A small servo motor's front ball bearing must be clamped in its seat from outside. Heights are measured outward from the flat face round the seat.

- The bearing's outer ring, 30 to 35 mm across, stands 1.0 mm proud. It may lie 0.15 mm lower through the limits of seat and bearing.
- Clamp that ring at all limits, and hold it against 40 N outward.
- Don't touch the seal or the turning inner ring, 21.4 mm across, which stands equally high.
- The shaft, 15 mm across, turns in the middle at up to 4500 rpm.
- Three tapped M2 holes lie on a 43 mm circle.
- The room is a round recess, 49 mm across and 3 mm deep; screw heads 1.6 mm high must stay inside it.
- Dusty, dry air.
- 20,000 are needed each year.

A thin disc with two shallow steps is work for a press: 0.8 mm DC01 sheet, blanked, formed and pierced.

The first step is 0.7 mm high, while the ring stands 1.0 mm proud. The cover therefore meets the ring with its rim still 0.3 mm off the face, and the screws draw the rim down. A ring 0.15 mm low and a step 0.1 mm too high still leave 0.05 mm of that. DC01 is no spring steel: drawn down by 0.3 mm it yields and keeps some of the bend, but goes on pressing on the ring. A new bearing therefore gets a new cover. A stiff turned cover would either sit loose or need fitting.

The flat between radii 15.5 and 17.3 mm presses on the outer ring alone. The second step lifts the middle 0.5 mm clear of seal and inner ring. The 19.5 mm hole leaves over 2 mm round the shaft, yet covers the whole seal. Before tightening, the face stands 2.3 mm high and the screw heads 2.7 mm, inside the 3 mm recess.

The model, in CadQuery:

```python
"""Bearing cover.

The model's z = 0 is the rim's inner face, and its z runs outward. Constants that end in _Z
are counted inward from the flat face round the seat, so what stands proud of it is negative.
"""

import math
import cadquery as cq

WELL_Z = 0
M2_CLEAR = 2.4
CAP_SCREW_CIRCLE = 43
FRONT_BEARING_Z = -1
CAP_D, CAP_HOLE, CAP_T = 47.5, 19.5, 0.8
CAP_NIP = 0.3
CAP_Z = WELL_Z - CAP_NIP
CAP_STEPS = ((19.2, 17.3, CAP_Z - FRONT_BEARING_Z), (15.5, 13.5, 0.5))


def polar(r, angle):
    return r * math.cos(math.radians(angle)), r * math.sin(math.radians(angle))


def circle_of(d, count, start=0):
    return [polar(d / 2, start + k * 360 / count) for k in range(count)]


CAP_SCREWS = circle_of(CAP_SCREW_CIRCLE, 3, 90)


def cap_contour(lift=0):
    """The bends of the bearing cover's inner face (or, lifted by its thickness, its outer one) from rim to hole: start, middle and end of each in (radius, z)."""
    z = 0
    bends = []
    for outer, inner, rise in CAP_STEPS:
        turn = 2 * math.atan(rise / (outer - inner))
        bend = (outer - inner) / 2 / math.sin(turn)
        foot = bend + (CAP_T / 2 - lift)
        middle = (outer - foot * math.sin(turn), z + lift + foot * (1 - math.cos(turn)))
        bends.append(((outer, z + lift), middle, (inner, z + rise + lift)))
        z += rise
    return bends


top = sum(rise for _, _, rise in CAP_STEPS)

# inner face from rim to hole, then the outer face back to the rim
profile = cq.Workplane("XZ").moveTo(CAP_D / 2, 0)
for start, middle, end in cap_contour():
    profile = (
        profile.lineTo(*start)
        .tangentArcPoint(middle, relative=False)
        .tangentArcPoint(end, relative=False)
    )
profile = profile.lineTo(CAP_HOLE / 2, top).lineTo(CAP_HOLE / 2, top + CAP_T)
for start, middle, end in reversed(cap_contour(CAP_T)):
    profile = (
        profile.lineTo(*end)
        .tangentArcPoint(middle, relative=False)
        .tangentArcPoint(start, relative=False)
    )
profile = profile.lineTo(CAP_D / 2, CAP_T).close()

screw_holes = cq.Workplane("XY").pushPoints(CAP_SCREWS).circle(M2_CLEAR / 2).extrude(CAP_T)
cap = profile.revolve(360, (0, 0, 0), (0, 1, 0)).cut(screw_holes)

result = cap
```
